This plate ties a robot's turning column to its spindle. Datum: turning axis, x forward, z up from the plate's underside.

Below: a spindle flange 60 mm across, with a 25 mm cable bore, a 36 x 3 mm spigot and four M5 threads on 49 mm at 45°. Above: a spine with M6 threads at x = -55 and -21 and fixed 5 mm dowels at x = -64 and -12, all at y = -49.6; a lift screw at (-38, 27) in a 22 x 7 mm bearing; a motor bridge with M4 screws at (-74.5, 54.5) and (-108.5, -14.5). An 8 mm stop pin at (61.2, 0) takes 750 N sideways; a 5 mm flag pin hangs at (48.3, -12.9). Covers of 1.21 mm sheet wrap the edge, outer corners (70.4, 50), (22, ±70), (-74, ±70), (-123, ±50) and, as the right cover laps over the left in front, (71.6, -50), with M3 screws at y = -13 in front and ±36 behind. Crash moment: 82 N m. 150 a year.

Everything in the column is placed from this plate, so the seats matter more than the outline. I laser-cut the outline from 15.88 mm aluminium 6061-T6, 0.1 mm inside the covers and 1.3 mm behind the right one's lapping front, then mill seats and holes from both faces.

The 82 N m tries to tip the plate over the flange's edge. The far pair of M5 screws then takes about 810 N each. Their heads sink 5.5 mm, leaving 10.4 mm of metal beneath. A 36 mm recess centres the plate on the spindle, and the cable bore has a 1 mm chamfer on top.

The screw's bearing drops into a 7 mm deep seat on a lip with a 19 mm bore, and two M4 threads beside it take button heads that overlap its outer ring. The dowel holes are 0.03 mm over size, for the scatter of the dowels' distance. The stop and flag pins are pressed into holes 0.02 mm under. The covers' M3 threads lie at mid-thickness in the edge.

CAD program (build123d, mm):

```python
"""Column foot plate."""

import math
from build123d import *

PITCH = {1.6: 0.35, 2: 0.4, 2.5: 0.45, 3: 0.5, 4: 0.7, 5: 0.8, 6: 1.0, 8: 1.25}
CLEAR = {1.6: 1.8, 2: 2.4, 2.5: 2.9, 3: 3.4, 4: 4.5, 5: 5.5, 6: 6.6}
COUNTERBORE = {1.6: 3.5, 2.5: 5.0, 3: 6.0, 4: 8.0, 5: 9.5, 6: 11.0}
LEAD_IN, PRESS = 0.5, 0.02  # the holes of pressed pins are reamed this much under
SLIP = 0.03  # and the holes that slip over a pair of dowels this much over, for the scatter of their distance
STOP_R = 61.2
STOP_D = 8
DOWEL_D = 5
HOME_R = 50  # the flag pin's distance from the turning axis
SPINDLE_BORE = 25
FLANGE_PCD = 49
PILOT_D = 36
PILOT_H = 3
BELT_PITCH = 3
COLUMN_FRONT, COLUMN_REAR, COLUMN_FACE, COLUMN_SIDE = 70.4, -123, 50, 70
COLUMN_SIDE_FRONT, COLUMN_SIDE_REAR = 22, -74
END_T = 15.88
COVER_T, COVER_BEND, COVER_GAP = 1.21, 3, 0.1
COVER_SCREW_Y = -13
COVER_REAR_SCREW_Y = 36
RAIL_X = -38
SPINE_T = 22.225
SPINE_FACE = -38.5
SPINE_SCREWS, SPINE_DOWELS = 34, 52  # the spine's two screws and two dowels, each pair this far apart
SPINE_Y = SPINE_FACE - SPINE_T / 2
Z_SCREW_Y = 27
Z_BEARING = (8, 22, 7)  # 608
Z_TEETH = 24
Z_BELT_TEETH = 60
Z_MOTOR_Y = 20
Z_MOTOR_X = RAIL_X - math.sqrt(((Z_BELT_TEETH - Z_TEETH) * BELT_PITCH / 2) ** 2 - (Z_SCREW_Y - Z_MOTOR_Y) ** 2)
Z_MOUNT_SCREWS = [(17, 34.5), (-17, -34.5)]
X, Y, Z = Vector(1, 0, 0), Vector(0, 1, 0), Vector(0, 0, 1)
DOWN = (Align.CENTER, Align.CENTER, Align.MAX)


def polar(r, angle):
    return r * math.cos(math.radians(angle)), r * math.sin(math.radians(angle))


def ring(d, count=4, first=45, x=0, y=0):
    return [(x + polar(d / 2, first + k * 360 / count)[0], y + polar(d / 2, first + k * 360 / count)[1]) for k in range(count)]


def on(way, level, points):
    """Places on the face that looks along way and lies at level; points are its other two coordinates, in the order x, y, z."""
    k = [abs(v) for v in way].index(1)
    return [Plane((*p[:k], level, *p[k:]), x_dir=Y if k == 0 else X, z_dir=way).location for p in points]


def bore(places, d, depth, lead_in=0):
    with Locations(*places):
        Cylinder(d / 2, depth, align=DOWN, mode=Mode.SUBTRACT)
        if lead_in:
            Cone(d / 2, d / 2 + lead_in, lead_in, align=DOWN, mode=Mode.SUBTRACT)


def drill(places, d, depth):
    """A blind hole that ends in the drill's point."""
    bore(places, d, depth)
    with Locations(*[place * Pos(0, 0, -depth) for place in places]):
        Cone(0, d / 2, 0.3 * d, align=DOWN, mode=Mode.SUBTRACT)


def tap(places, d, depth):
    """A blind thread, with its core hole running on under it."""
    drill(places, d - PITCH[d], depth + 1.8 * PITCH[d])
    bore(places, d, depth)


def counterbore(places, d, sunk, depth):
    bore(places, CLEAR[d], depth)
    bore(places, COUNTERBORE[d], sunk)


HOME_FLAG_AT = polar(HOME_R, -15)
Z_KEEPERS = ring(Z_BEARING[1] + 6, 2, 135, RAIL_X, Z_SCREW_Y)  # button heads that overlap the bearing's outer ring
SPINE_ENDS, SPINE_PINS = ring(SPINE_SCREWS, 2, 180, RAIL_X, SPINE_Y), ring(SPINE_DOWELS, 2, 180, RAIL_X, SPINE_Y)


def column_half(front=COLUMN_FRONT):
    """Corners of the column's left half, from the front round to the rear."""
    return [(front, COLUMN_FACE), (COLUMN_SIDE_FRONT, COLUMN_SIDE), (COLUMN_SIDE_REAR, COLUMN_SIDE), (COLUMN_REAR, COLUMN_FACE)]


def end_plate_outline():
    Polygon(*column_half(), *[(x, -y) for x, y in column_half()[::-1]], align=None)
    offset(amount=-COVER_T - COVER_GAP, kind=Kind.INTERSECTION)


def cover_threads(z):
    tap(on(X, COLUMN_FRONT - COVER_T - COVER_GAP, [(COVER_SCREW_Y, z)]), 3, 7)
    tap(on(-X, COLUMN_REAR + COVER_T + COVER_GAP, [(-COVER_REAR_SCREW_Y, z), (COVER_REAR_SCREW_Y, z)]), 3, 8)


with BuildPart() as plate:
    with BuildSketch() as outline:
        end_plate_outline()
        fillet(outline.vertices(), 2 * COVER_BEND)
    extrude(amount=END_T)
    bore(on(Z, END_T, [(0, 0)]), SPINDLE_BORE, END_T, 1)
    bore(on(-Z, 0, [(0, 0)]), PILOT_D, PILOT_H + 0.5, LEAD_IN)
    counterbore(on(Z, END_T, ring(FLANGE_PCD)), 5, 5.5, END_T)
    bore(on(Z, END_T, [(RAIL_X, Z_SCREW_Y)]), Z_BEARING[1], Z_BEARING[2], 0.3)
    bore(on(Z, END_T, [(RAIL_X, Z_SCREW_Y)]), Z_BEARING[1] - 3, END_T)
    bore(on(Z, END_T, Z_KEEPERS), 4, END_T)
    counterbore(on(-Z, 0, SPINE_ENDS), 6, 6.5, END_T)
    bore(on(Z, END_T, SPINE_PINS), DOWEL_D + SLIP, END_T)
    bore(on(Z, END_T, [(STOP_R, 0)]), STOP_D - PRESS, END_T)
    bore(on(Z, END_T, [HOME_FLAG_AT]), DOWEL_D - PRESS, END_T)
    tap(on(Z, END_T, [(Z_MOTOR_X + x, Z_MOTOR_Y + y) for x, y in Z_MOUNT_SCREWS]), 4, 8.7)
    cover_threads(END_T / 2)

result = plate.part
```
